- The part turns a robot's last reducer into a standard tool face.
- Datum: the reducer's output face, on the turning axis.
- Reducer side: an 80 mm spigot stands out 5 mm. On a 98 mm circle are eighteen equal places: seventeen M8 threads and one 8 mm locating pin. A fixed ring, 195 mm across, stands 2 mm behind the datum.
- Tool side, 20 mm in front of the datum: ISO 9409-1-125-6-M10, with an 80 H7 centre, a 160 h8 spigot, six M10 threads and a 10 mm pin hole on a 125 mm circle. The pin hole is in line with the reducer's pin.
- A sprung pin in the fixed ring, 88 mm from the axis and opposite the locating pin, must find the zero position.
- Torque when the brake grips: 2.33 kN m. Load: 210 kg, 240 mm in front and 270 mm off the axis.
- 500 a year.

Two hole patterns have to fit into 20 mm of thickness without meeting. The flange is turned from tempered 42CrMo4 bar, which gives strong threads for tools that are changed often, and then blackened.

It is 194 mm across for 12 mm, then 160 mm for the standard spigot. One 80 mm bore runs through: the reducer's spigot centres its rear end, and the tool's its front.

The M8 heads are sunk 9 mm, so the tool face stays flat. Seventeen screws at about 30 kN each hold 17 × 30 × 0.12 × 0.049 = 3.0 kN m by friction, against 2.33. The pin only sets the angle.

The six M10 threads go right through, each halfway between two M8 places. That leaves 4.6 mm of metal between thread and counterbore. A 90° notch in the rear face, 88 mm from the axis, receives the zeroing pin.

The part in build123d (millimetres):

```python
"""Tool flange. z runs along the turning axis towards the tool; the reducer's output face, the datum, is at z = 220."""

import math
from collections import namedtuple
from functools import cache
from build123d import *

FLANGE_OUT = 240
CENTRE = ((0, 0),)
PITCH = {3: 0.5, 4: 0.7, 5: 0.8, 6: 1, 8: 1.25, 10: 1.5, 12: 1.75, 16: 2, 20: 2.5, 24: 3}
CLEARANCE = {3: 3.4, 4: 4.5, 5: 5.5, 6: 6.6, 8: 9, 10: 11, 12: 13.5, 16: 17.5, 20: 22, 24: 26}
HEAD = {3: 5.5, 4: 7, 5: 8.5, 6: 10, 8: 13, 10: 16, 12: 18, 16: 24}  # ISO 4762
PLAY = 0.04  # off the shaft, in pilots and slip fits
LEAD = 0.5  # lead-in chamfers
RING_LEAD = 1.5, 2.6  # wide and long, where an O-ring enters a milled bore: 30 degrees, the flattest chamfer mill
SEAL_LEAD = 1.5, 4  # the same on turned pieces, 20 degrees
Cut = namedtuple("Cut", "kind way level d depth spots cored pitch tilt sealed", defaults=(CENTRE, 0, 0, 0, False))
Screws = namedtuple("Screws", "size length way level grip spots")
Seat = namedtuple("Seat", "way level spot turn tilt", defaults=(0, 0))


def sign(way):
    return 1 if way[0] == "+" else -1


def point(way, level, spot=(0, 0)):
    place = list(spot)
    place.insert("XYZ".index(way[1]), level)
    return Vector(*place)


def side(way, level, spot=(0, 0)):
    """The plane at level that looks along way."""
    return Plane(point(way, level, spot), (0, 1, 0) if way[1] == "X" else (1, 0, 0), point(way, sign(way)))


def on(way, level, spot=(0, 0), turn=0, tilt=0):
    """Places a piece with its z along way."""
    return Rot(0, tilt, 0) * side(way, level, spot).location * Rot(0, 0, turn)


def polar(radius, angle, centre=(0, 0)):
    return centre[0] + radius * math.cos(math.radians(angle)), centre[1] + radius * math.sin(math.radians(angle))


def ring(d, count, start=0, centre=(0, 0), group=(0,)):
    """Spots on a bolt circle, singly or in groups."""
    return tuple(polar(d / 2, start + 360 * k / count + off, centre) for k in range(count) for off in group)


def notch(way, level, spot):
    """The 90 degree notch into which a zeroing cartridge's pin drops."""
    return Cut("notch", way, level, 8, 4, (spot,))


def passed(screws, sunk=0):
    """Clearance holes for a set of screws, counterbored if sunk."""
    top = screws.level + sign(screws.way) * sunk
    holes = [Cut("drill", screws.way, top, CLEARANCE[screws.size], screws.grip + sunk + 1, screws.spots)]
    return holes + [Cut("sink", screws.way, top, HEAD[screws.size] + 1, sunk, screws.spots)] if sunk else holes


def tapped(screws, through=0):
    """The threads that a set of screws goes into: blind, or through a wall."""
    depth = (through or screws.length - screws.grip) + 2 * PITCH[screws.size]
    return Cut("tap", screws.way, screws.level - sign(screws.way) * screws.grip, screws.size, depth, screws.spots)


def cutter(cut):
    """What one feature takes away below z = 0."""
    r, pitch = cut.d / 2, cut.pitch or PITCH.get(cut.d, 0)
    if cut.kind == "tap":
        core, floor = r - pitch / 2, -cut.depth - 2 * pitch
        wall = [(r, 0), (r, -cut.depth), (core, -cut.depth), (core, floor), (0, floor - 0.36 * core)]
    elif cut.kind == "back":  # a ring behind a flange
        return spun([(cut.cored / 2, 0), (r, 0), (r, -cut.depth), (cut.cored / 2, -cut.depth)])
    elif cut.kind in ("bore", "ream"):
        wide, long = RING_LEAD if cut.sealed else (LEAD, LEAD)
        wall = [(r + wide, 0), (r, -long), (r, -cut.depth), (0, -cut.depth)]
    elif cut.kind == "notch":
        return spun([(0, 1), (r + 1, 1), (1, 1 - r), (1, -cut.depth), (0, -cut.depth - 0.36)])
    else:
        wall = [(r, 0), (r, -cut.depth), (0, -cut.depth - 0.36 * r * (cut.kind == "drill"))]
    return spun([(0, 0), *wall])


def pocket(cut):
    """A cutter of d covers the rectangle, or runs along the line, between two spots."""
    plane = side(cut.way, cut.level)
    a, b = (plane.to_local_coords(point(cut.way, cut.level, spot)) for spot in cut.spots)
    size = abs(a.X - b.X) + cut.d, abs(a.Y - b.Y) + cut.d
    with BuildSketch(plane) as mouth, Locations((a + b) / 2):
        if cut.kind == "pocket" and min(size) > cut.d + 0.01:
            RectangleRounded(*size, cut.d / 2)
        else:
            SlotCenterToCenter((b - a).length, cut.d, rotation=math.degrees(math.atan2(b.Y - a.Y, b.X - a.X)))
    return Solid.extrude(mouth.sketch.face(), plane.z_dir * -cut.depth)


def remove(*bodies):
    add(bodies, clean=False, mode=Mode.SUBTRACT)


def machine(cuts, place=Location()):
    """Takes machined features out of the part that is being built, one kind after the other."""
    for kinds in (("face", "pocket", "slot", "back"), ("sink",), ("bore", "ream"), ("drill", "notch"), ("tap",)):
        chosen = [cut for cut in cuts if cut.kind in kinds]
        tools = [pocket(cut) for cut in chosen if cut.kind in ("pocket", "slot")]
        tools += [cutter(cut).moved(on(cut.way, cut.level, spot, tilt=cut.tilt)) for cut in chosen if cut.kind not in ("pocket", "slot") for spot in cut.spots]
        if tools:
            remove(*(tool.moved(place) for tool in tools))


def outline(points):
    """A face through (x, y) or (x, y, corner radius)."""
    face = Face(Wire.make_polygon([p[:2] for p in points]))
    for p in points:
        if len(p) > 2 and p[2]:
            face = face.fillet_2d(p[2], [face.vertices().sort_by_distance((*p[:2], 0))[0]])
    return face


def spun(profile, place=Location()):
    """A solid of revolution about z through (radius, z) or (radius, z, corner radius)."""
    return Solid.revolve(Plane.XZ * outline(profile), 360, Axis.Z).moved(place)


def stepped(steps, inside=False, sealed=None):
    """(radius, z) along turned steps (start, (d, to), (d, to), ...), with a lead-in on each outer corner; a long one on the diameter that is sealed."""
    z, line, way = steps[0], [], -1 if inside else 1
    sizes = [d for d, _ in steps[1:]]
    for k, (d, to) in enumerate(steps[1:]):
        r, (wide, long) = d / 2, SEAL_LEAD if d == sealed else (LEAD, LEAD)
        first = d and (k == 0 or way * (d - sizes[k - 1]) >= 2 * LEAD)
        last = d and (k == len(sizes) - 1 or way * (d - sizes[k + 1]) >= 2 * LEAD)
        line += [(r - way * wide, z), (r, z + long)] if first else [(r, z)]
        line += [(r, to - long), (r - way * wide, to)] if last else [(r, to)]
        z = to
    return list(dict.fromkeys(line))


def turned(outside, inside=None, sealed=None):
    """A stepped round body along z, with a stepped bore if there is one (0 where it is solid)."""
    back = stepped(inside, True) if inside else [(0, outside[0]), (0, outside[-1][1])]
    return spun(stepped(outside, sealed=sealed) + back[::-1])


SWING_FACE = 192
A6_CARTRIDGE = Seat("-X", SWING_FACE, (0, -88))
A6_FACE = 220
TOOL_PLATE = 14
FLANGE_PIN_ANGLE = 90
FLANGE_CIRCLE = ring(98, 18, FLANGE_PIN_ANGLE)
FLANGE_PIN = FLANGE_CIRCLE[:1]  # the spigot centres the flange, and one flat-sided pin clocks it
FLANGE_SCREWS = Screws(8, 25, "+X", A6_FACE + 11, 11, FLANGE_CIRCLE[1:])  # hold 3000 N m by friction; the brake gives 2325
TOOL_SCREWS = Screws(10, 30, "+X", FLANGE_OUT + TOOL_PLATE, TOOL_PLATE, ring(125, 6))  # ISO 9409-1-125-6-M10
TOOL_PIN, TOOL_PILOT, TOOL_SPIGOT = ring(125, 1, FLANGE_PIN_ANGLE), 80, 160


@cache
def make_round(outside, inside=None, cuts=(), sealed=None):
    """A turned piece, with what is drilled and milled in it afterwards."""
    with BuildPart() as part:
        add(turned(outside, inside, sealed))
        machine(cuts)
    return part.part


TOOL_FLANGE = ((A6_FACE, (194, FLANGE_OUT - 8), (TOOL_SPIGOT - PLAY, FLANGE_OUT)), (A6_FACE, (TOOL_PILOT, FLANGE_OUT)),  # ISO 9409-1-125-6-M10: 160 h8, 80 H7
               (*passed(FLANGE_SCREWS._replace(way="+Z"), 9), tapped(TOOL_SCREWS._replace(way="+Z"), 20), Cut("ream", "+Z", FLANGE_OUT, 10, 10, TOOL_PIN),
                Cut("ream", "-Z", A6_FACE, 8, 21, FLANGE_PIN), notch("-Z", A6_FACE, A6_CARTRIDGE.spot)))

result = make_round(*TOOL_FLANGE)
```
